Two of these blades make one folding propeller, 381 mm across with 140 mm pitch, turning anticlockwise seen from above.
- Pivot: a 5 mm bush parallel to the shaft and 20 mm from it.
- The root lies between two washers, 10 mm outside and 5 mm apart, with a bar 11 mm wide above and below. A squeezed O-ring under the lower washer presses both on the root, and gives way if the root is a little thicker or thinner.
- It must swing 150° either way by hand; the second blade's pivot is 40 mm away.
- A pair lifts 6 N at 3,750 rpm for long periods, and 18 N at 6,500 rpm with 0.35 N m.
- Sun, dust and knocks; blades are treated as spares and must match closely in weight.
- 1,200 a year.

Matching weight, a twisted surface and 1,200 a year all point to a mould. I choose PA6-GF30 for stiffness with some toughness.

The root is an eye 13 mm across and 5 mm thick, with a 5.2 mm bore that turns freely on the bush. From there the blade runs 170.5 mm to the tip. The chord grows to 26.5 mm at 76 mm from the pivot, then tapers. Full pitch starts at 56 mm; nearer the root I flatten the twist so that the blade runs into the flat eye.

Thickness falls from 4.4 mm at the root to 1 mm at the tip, because pull and bending both add up inward. The neck is the critical place: 9 N of lift acting about 100 mm further out gives some 56 MPa in bending at full thrust, and the blade's own pull, some 340 N on 34 mm², adds 10 MPa. That makes 66 MPa, not counting that the pull also straightens the blade and so eases the bending; it needs a spin test. The nose is round, and the trailing edge keeps 0.8 mm so that the mould fills.

The model, in FreeCAD:

```python
"""Propeller blade CCW."""

import math
import FreeCAD as App
import Part
from FreeCAD import Vector

PROP_D, PROP_PITCH = 381, 140
PIVOT_X = 20
ROOT_D, ROOT_T = 13, 5
BUSH_D = 5
BLADE_L = PROP_D / 2 - PIVOT_X
BLADE_LAND = 0.8  # at the trailing edge: the least that the filled nylon fills
BLADE_ROWS = ((2, 5.5, -5.5, 0, 4.4, 0), (11, 5, -6, 0.2, 4.2, 0), (22, 6, -7.5, 0.6, 3.6, 0.2), (38, 8.5, -11, 0.9, 3, 0.6), (56, 10.5, -14, 1, 2.6, 0.9), (76, 11.5, -15, 1, 2.3, 1),
              (98, 11, -14.5, 1, 2, 1), (120, 9.5, -13.5, 1, 1.7, 0.8), (142, 7, -11, 1, 1.5, 0.6), (158, 4.5, -9, 1, 1.3, 0.4), (166, 3, -7, 1, 1.1, 0.2), (BLADE_L, 1, -4.5, 1, 1, 0))
CHORD_POINTS = ((0, 0), (0.04, 0.55), (0.15, 0.88), (0.32, 1), (0.55, 0.85), (0.8, 0.45), (1, 0))  # share of the chord, share of the thickness


def camber_line(row, hand):
    """(y, z, half thickness) from the leading edge to the trailing edge; hand 1 turns anticlockwise from above."""
    x, lead, trail, share, thick, camber = row
    slope = share * PROP_PITCH / (2 * math.pi * (x + PIVOT_X))
    line = []
    for u, part in CHORD_POINTS:
        y = lead + u * (trail - lead)
        line.append((hand * y, slope * y + 4 * camber * u * (1 - u), (part * thick + (1 - part) * u * BLADE_LAND) / 2))
    return line


hand = 1

steps = [math.sqrt(u) for u, _ in CHORD_POINTS]  # nearly even, though the points are close together round the nose
sections = []
for row in BLADE_ROWS:
    back, face = ([Vector(row[0], y, z + side * t) for y, z, t in camber_line(row, hand)] for side in (1, -1))
    skin = Part.BSplineCurve()
    skin.interpolate(Points=back[:0:-1] + face, Parameters=[1 - s for s in steps[:0:-1]] + [1 + s for s in steps])
    sections.append(Part.Wire([skin.toShape(), Part.LineSegment(face[-1], back[-1]).toShape()]))

body = Part.makeLoft(sections, True, False, False, 8)
body = body.fuse(Part.makeCylinder(ROOT_D / 2, ROOT_T, Vector(0, 0, -ROOT_T / 2))).removeSplitter()
body = body.cut(Part.makeCylinder((BUSH_D + 0.2) / 2, ROOT_T, Vector(0, 0, -ROOT_T / 2)))

result = body
Part.show(result)
```
